On a wheelchair's seat frame, each cross tube ends against a side rail that must come off for transport. The cross tube is steel, 22 mm square with a 2 mm wall. The rail is a 22 mm square tube running past its end at right angles, held by one M6 bolt that crosses the rail on the cross tube's axis. This piece closes the cross tube and takes the bolt. A 100 N sideways push on the joystick's housing, 320 mm above the rail, can twist the joint with 32 N m. There are 80 such ends a year.

The twist tries to open the joint about one edge of the rail, 11 mm from the bolt: 32 N m / 11 mm = 2.9 kN of pull. An M6 bolt bears that easily if its thread is long enough, and a 2 mm tube wall can't give it one.

So the tube's end gets an 8 mm block with an M6 thread right through, 1.3 diameters long in steel. It is as large as the tube, 22 × 22 mm, so the rail bears on the full square and the lever stays at 11 mm.

S355 welds to the tube without trouble. Square bar of 22 mm has the outline already, so each piece is a single saw cut. The hole is drilled and tapped only after welding. It then sits true to the finished frame, and the heat can't spoil the thread.

The model, in CadQuery:

```python
"""Nut plate."""

import cadquery as cq

RAIL = 22
NUT_PLATE_T = 8
NUT_PLATE_HOLE = 6  # M6 thread, at its major diameter

result = (
    cq.Workplane("XY")
    .box(RAIL, RAIL, NUT_PLATE_T, centered=(True, True, False))
    .faces(">Z")
    .workplane()
    .hole(NUT_PLATE_HOLE)
)
```
